In a spring-applied holding brake this plate is pressed on a friction disc by springs and drawn off it by a magnet. With z = 0 on the magnet's outer pole, a ring from 27 to 36 across, the inner pole runs from 10.2 to 19 and stands 0.03 lower. Three springs of 20.7 N, 3.1 across, push at radius 15.8 at 60, 180 and 300 degrees. Spacers 4 across stand on the same circle at 0, 120 and 240 degrees and must guide the plate and take its torque, 0.23 N m. The disc's lining, 22.8 to 27 across, rubs on the far side. The plate travels 0.1 when new and 0.2 when worn, in a bore of 36, round a turning shaft of 8.8. Yearly need: 20,000.

The plate closes the magnet's circuit, so it is soft low-carbon steel. To balance the springs' 62 N over pole faces of 202 and about 340 mm² takes √(2μ₀ × 62 / (1/202 + 1/340)) = 0.14 mWb. At the inner pole's rim the plate offers 2π × 9.5 × 2.5 = 149 mm², which makes about 0.9 T, well below saturation at 2.5 thick.

It is blanked, because the outline is flat and 20,000 a year pay for the die. Both faces are then ground, since a travel of 0.1 leaves no room for a bowed plate, and plated against rust.

The outside is 35.4, which leaves 0.3 a side in the bore and still covers the springs, whose far edge is at radius 17.35. Three notches 4.2 wide, open at the rim, slide on the spacers with 0.1 a side, so the spacers guide the plate before its rim can touch. The 10.4 hole clears the shaft by 0.8.

The part in build123d (millimetres):

```python
"""Armature."""

from build123d import *

BRAKE_CIRCLE_R = 15.8
SPACER_ANGLE = 0
BRAKE_POSTS = 3
PLATE_OD = 35.4
ARMATURE_T = 2.5
ARMATURE_BORE = 10.4
SPACER_OD = 4
NOTCH_PLAY = 0.2
bore = ARMATURE_BORE
notch = SPACER_OD + NOTCH_PLAY
thickness = ARMATURE_T

with BuildPart() as plate:
    with BuildSketch():
        Circle(PLATE_OD / 2)
        with PolarLocations(BRAKE_CIRCLE_R + notch, BRAKE_POSTS, SPACER_ANGLE):
            SlotCenterToCenter(2 * notch, notch, mode=Mode.SUBTRACT)
        Circle(bore / 2, mode=Mode.SUBTRACT)
    extrude(amount=thickness)

result = plate.part
```
